- Pulls a tool turret's shaft 5 mm back to lock it, pushes it forward to free it, and carries the shaft's bearings. It must not turn.
- Datum: the cylinder's floor. Cylinder 130 mm, closed by a ring 30 mm in front.
- Guides: 75 mm bores behind the floor and in the ring, each with its rod seal.
- Oil, 45 bar: 6 mm ports in the cylinder's wall, 4 and 28 mm from the floor.
- Two taper bearings, 62 mm outside, cups 14 mm wide; their backs face each other, 14 mm behind and 70 mm ahead of the floor when locked.
- Shaft: 35 mm.
- Pin: 10 mm, 50 mm off the axis, standing 15 mm out of the floor.
- Grease inside the rod.
- 300 needed a year.

The bearings sit inside the rod, so the piston only slides while the shaft turns in it. The rod is 74.96 mm, the collar 129.88 mm with an O-ring groove. At 45 bar the ring area of 8,855 mm² gives 39.8 kN.

This force reaches the rear bearing over a narrow shoulder, where the bore steps from 62 to 54 mm. Behind the cup's chamfer 537 mm² remain, so the pressure is 74 N/mm². Quenched and tempered 42CrMo4 takes that and wears well as a rod.

Steps of 118 mm stand on both sides of the 12 mm collar. The front one stops the piston at the ring when it unlocks. Both leave a gap of 6 mm beside their port, so oil gets in at either end of the stroke.

A 10.2 mm hole, 14 mm deep, slides on the pin; 8 mm stay engaged when unlocked. The piece is turned from hollow bar. Rod ends and collar are ground in one holding, on a mandrel in the bore. Each cup seat is then ground from its own end, with the ground rod clocked true, to keep them in line.

CAD program (FreeCAD, mm):

```python
"""Lock piston. Its hollow rod carries the shaft's bearings, and slides in the body and the cylinder ring, wetted by the oil.

It is drawn locked; the cylinder's floor lies on z = 102, and z points forward, to the ring.
"""

import FreeCAD as App
import Part
from FreeCAD import Vector

TAPER_D = 62
TAPER_WIDTH = 18
UNDERCUT = (0.5, 3.2)  # depth and width at ground shoulders
CYLINDER_D = 130
RING_Z = (132, 158)
QUILL_D = 75
QUILL_BORE = 54
QUILL_Z = (72, 188)
CONES_Z = (70, 190)
PISTON_STEP, PISTON_BACK, PISTON_COLLAR, GUIDE_PIN_AT = 118, 104, (110, 122), (0, -50)
LOCK_STROKE = 5
FLIP = App.Rotation(Vector(1, 0, 0), 180)


def turned(points):
    """A profile of radius and z, revolved about z."""
    corners = [Vector(r, 0, z) for r, z in points]
    face = Part.Face(Part.makePolygon(corners + corners[:1]))
    return face.revolve(Vector(0, 0, 0), Vector(0, 0, 1), 360)


def groove(inner, outer, z0, z1):
    return turned([(inner / 2, z0), (outer / 2, z0), (outer / 2, z1), (inner / 2, z1)])


def undercut(d, z, way, side=-1, width=UNDERCUT[1]):
    """The groove in which a wheel runs out at the shoulder z of a shaft (side -1) or a bore; the seat lies toward way."""
    return (*sorted((d, d + 2 * side * UNDERCUT[0])), *sorted((z, z + way * width)))


def rim(d, z0, z1, start=0, end=0):
    """Radius and z of one step of a profile, with its chamfers; in a bore these are negative."""
    r = d / 2
    return [*[(r - start, z0)] * bool(start), (r, z0 + abs(start)), (r, z1 - abs(end)), *[(r - end, z1)] * bool(end)]


def lathe_work(outside, inside, grooves=()):
    """Revolves what lies between two profiles that rise along z, and cuts the grooves."""
    body = turned(outside + inside[::-1])
    for size in grooves:
        body = body.cut(groove(*size))
    return body


def drilled(body, places, d, depth):
    """Blind holes down -z of each place, with the drill's point below their depth."""
    drill = turned([(0, 0), (d / 2, 0), (d / 2, -depth), (0, -depth - 0.3 * d)])
    for place in places:
        body = body.cut(drill.transformed(place.toMatrix()))
    return body


PISTON_SEAL_Z = sum(PISTON_COLLAR) / 2
GLAND_DEPTH = 2.5
GLAND_WIDTH = 4


def gland(d, z, way):
    """An O-ring's groove in a bore (way 1) or on a shaft (way -1) of diameter d."""
    return (*sorted((d - way / 2, d + way * 2 * GLAND_DEPTH)), z - GLAND_WIDTH / 2, z + GLAND_WIDTH / 2)


PISTON_FRONT, QUILL_FIT = RING_Z[0] - LOCK_STROKE, QUILL_D - 0.04
CUP_BACKS = (CONES_Z[0] + TAPER_WIDTH, CONES_Z[1] - TAPER_WIDTH)
PISTON_SEATS = [(QUILL_FIT, QUILL_Z[0], PISTON_BACK), (CYLINDER_D - 0.12, *PISTON_COLLAR), (QUILL_FIT, PISTON_FRONT, QUILL_Z[1])]
CUP_SEATS = [(TAPER_D, QUILL_Z[0], CUP_BACKS[0]), (TAPER_D, CUP_BACKS[1], QUILL_Z[1])]
PISTON_OUTSIDE = [*rim(*PISTON_SEATS[0], 1.5), *rim(PISTON_STEP, PISTON_BACK, PISTON_COLLAR[0]), *rim(*PISTON_SEATS[1], 0.5, 0.5), *rim(PISTON_STEP, PISTON_COLLAR[1], PISTON_FRONT), *rim(*PISTON_SEATS[2], 0, 1.5)]
PISTON_INSIDE = [*rim(*CUP_SEATS[0], -0.5), *rim(QUILL_BORE, *CUP_BACKS), *rim(*CUP_SEATS[1], 0, -0.5)]
PISTON_GROOVES = [gland(CYLINDER_D, PISTON_SEAL_Z, -1), undercut(QUILL_D, PISTON_BACK, -1), undercut(QUILL_D, PISTON_FRONT, 1)]
PISTON_GUIDE = ([App.Placement(Vector(*GUIDE_PIN_AT, PISTON_BACK), FLIP)], 10.2, 14)

piston = lathe_work(PISTON_OUTSIDE, PISTON_INSIDE, PISTON_GROOVES)
piston = drilled(piston, *PISTON_GUIDE)

result = piston
Part.show(result)
```
